A switch's push rod has a fork at each end, made of two halves that meet on its mid-plane. Please design the right half. Seen from the mid-plane, x runs right along the rod from the fork's rear end, and y runs up.

- An M10 stud enters on the axis by 15 to 35 mm. Its locknut seats on the rear end.
- A nut 11 mm wide and 20 mm high fills x = 5 to 15. Its tenon, 9.5 mm high, passes through this half and is staked outside.
- An 8 mm pin crosses at x = 128, y = -10, with 17.4 mm between head and clip.
- An 8 mm axle swings past the arm, as far as x = 106, y = -18. A fixed wall lies 10.8 mm beyond the pin.

The rod pushes and pulls with 2.7 kN, half of it through this piece. Indoors, -60 to +40 °C; 6,000 a year.

Stamped and bent from 3 mm S355, ordered in cold-forming grade for the 2.5 mm inside radius, then zinc plated.

An arm 16 mm wide, aimed straight from stud to pin, would reach y = -16 beside the axle, whose top is at -14. So the arm follows the stud's axis to x = 102 and only then hooks down. That clears the axle by about 3 mm. The offset costs little: at most 1,350 × 10 / (3 × 16² / 6) + 1,350 / (3 × 16) = 134 MPa. The eye's edge runs about 8 mm from the pin's centre and stays over 2 mm off the wall.

The first 42 mm are a channel 27 mm high, whose flanges meet the other half around the nut. The locknut draws the tenon against the rear edge of its window. A bead pressed 0.4 mm inwards leaves 0.1 mm beside the stud and steadies it when it is screwed well in.

The model, in build123d:

```python
"""Right fork half."""

from build123d import *

JOINT_HOLE = 8.1
FORK_W, FORK_T, FORK_BEND, FORK_ARM, FORK_L = 17, 3, 2.5, 16, 128
HOOK_L, HOOK, SOCKET_L, SOCKET_H = 24, 10, 42, 27  # the socket is high enough for its bends
FORK_NUT_AT = 5
FORK_NUT_T = 10
FORK_TENON = 9.5
BEAD_AT, BEAD_L, BEAD_W, BEAD_H = 31, 18, 4, 0.4  # pressed in, to steady the stud
FORK_HOOK = [(FORK_L - HOOK_L - 2, -FORK_ARM / 2, 4), (FORK_L + 4.3, -HOOK - 10.5, 7.5),
             (FORK_L + 10.5, -HOOK + 4.3, 7.5), (FORK_L - HOOK_L + 2, FORK_ARM / 2, 12)]
WINDOW = FORK_NUT_T + 0.3, FORK_TENON + 0.3
WINDOW_AT = FORK_NUT_AT + WINDOW[0] / 2  # the locknut draws the tenons against the windows' near edges
UP = (Align.CENTER, Align.CENTER, Align.MIN)


def outline(corners, holes=()):
    with BuildSketch() as sketch:
        Polygon(*[(x, y) for x, y, _ in corners], align=None)
        for x, y, radius in corners:
            if radius:
                fillet(sketch.vertices().sort_by_distance((x, y, 0))[0], radius)
        for x, y, d in holes:
            with Locations((x, y)):
                Circle(d / 2, mode=Mode.SUBTRACT)
    return sketch.sketch


def flat(corners, holes, thickness):
    with BuildPart() as piece:
        extrude(outline(corners, holes), thickness, dir=(0, 0, 1))
    return piece.part


def bent(long, high, thickness, radius):
    """Section of a strip bent square, its outer corner at the origin."""
    return outline([(0, 0, radius + thickness), (long, 0, 0), (long, thickness, 0),
                    (thickness, thickness, radius), (thickness, high, 0), (0, high, 0)])


with BuildPart() as half:
    extrude(Pos(Y=-SOCKET_H / 2) * (Plane.YZ * bent(SOCKET_H / 2, FORK_W / 2, FORK_T, FORK_BEND)), SOCKET_L, dir=(1, 0, 0))
    mirror(about=Plane.XZ)
    add(flat([(0, FORK_ARM / 2, 0), (0, -FORK_ARM / 2, 0)] + FORK_HOOK, [(FORK_L, -HOOK, JOINT_HOLE)], FORK_T))
    with Locations((WINDOW_AT, 0)):
        Box(*WINDOW, FORK_T, align=UP, mode=Mode.SUBTRACT)
    for z, mode in ((FORK_T, Mode.ADD), (0, Mode.SUBTRACT)):
        with BuildSketch(Plane((BEAD_AT, 0, z))):
            SlotOverall(BEAD_L + 2 * BEAD_H, BEAD_W + 2 * BEAD_H)
        extrude(amount=BEAD_H, taper=45, mode=mode)

result = half.part
```
